- A front plate that shows the glue temperature controller beside a machine's monitor, at eye level.
- It covers an opening 68 wide and 226 high in a painted sheet panel. Datum: the middle of that opening.
- The panel has six M4 nuts: x ±42, at heights −137, 0 and 137.
- The controller is a DIN 48 x 48 unit. It needs a 45 x 45 cut-out, and its spring clips grip the sheet from behind.
- Some machines get a second controller of the same kind later, fitted on site with hand tools. Until then nothing may gape.
- The monitor's edge is 76 to the right.
- Fingers press the keys, and wipe the plate with solvent.

Solvent and fingers rule out paint, so I take brushed 304 sheet, 1.5 mm thick, laser cut and with its front edge polished to a 0.3 mm break. At 100 x 290 mm it reaches 8 mm past the screws all round and stays 26 mm clear of the monitor.

The controller's cut-out sits 42 mm below the middle. The second position, 48 mm above the middle, is the same plain 45 x 45 mm cut-out, closed by a bought snap-in blanking cover, 48 x 48 mm. Like the controller's own front, the cover laps 1.5 mm over the sheet all round, so nothing gapes. I take it in polyamide, because many cleaning solvents attack ABS, and it goes on the machine's parts list. The fitter unclips the cover, snaps the second controller in and has nothing to saw. One version of the plate serves every machine.

A knock-out, a square left standing on eight 6 mm bridges, would save the cover. But between the bridges its slot would stand open, 2 mm wide and about 250 mm² in all, and solvent from a wet cloth would run through it to the wiring behind.

Both positions lie within the panel's opening, so the controllers' bodies pass through. The six screw holes are 4.5 mm.

CAD program (CadQuery, mm):

```python
"""Heater plate."""

import cadquery as cq

CLEAR = {3: 3.4, 4: 4.5, 5: 5.5, 6: 6.6, 8: 9, 10: 11}
SHEET = 1.5
EDGE_BREAK = 0.3  # polished on the front's outer edge, which a hand meets
COVER_R = 4
INSTRUMENT_H = 290
INSTRUMENT_MARGIN = 8
HEATER_PLATE_W = 100
CONTROLLER_CUT, INSTRUMENT_ROWS = 45, (-42, 48)


def make_heater_plate(polished=True):
    """The upper position is for a second controller; until then a snap-in blanking cover closes it."""
    plate = (
        cq.Workplane("XZ")
        .rect(HEATER_PLATE_W, INSTRUMENT_H)
        .extrude(SHEET)
        .edges("|Y")
        .fillet(COVER_R)
    )
    if polished:
        plate = plate.faces("<Y").chamfer(EDGE_BREAK)

    screws = (
        cq.Workplane("XZ")
        .rarray(HEATER_PLATE_W - 2 * INSTRUMENT_MARGIN, INSTRUMENT_H / 2 - INSTRUMENT_MARGIN, 2, 3)
        .circle(CLEAR[4] / 2)
        .extrude(SHEET)
    )
    # DIN 48 x 48 cut-outs
    windows = (
        cq.Workplane("XZ")
        .pushPoints([(0, z) for z in INSTRUMENT_ROWS])
        .rect(CONTROLLER_CUT, CONTROLLER_CUT)
        .extrude(SHEET)
        .edges("|Y")
        .fillet(0.5)
    )
    return plate.cut(screws).cut(windows)


result = make_heater_plate()
```
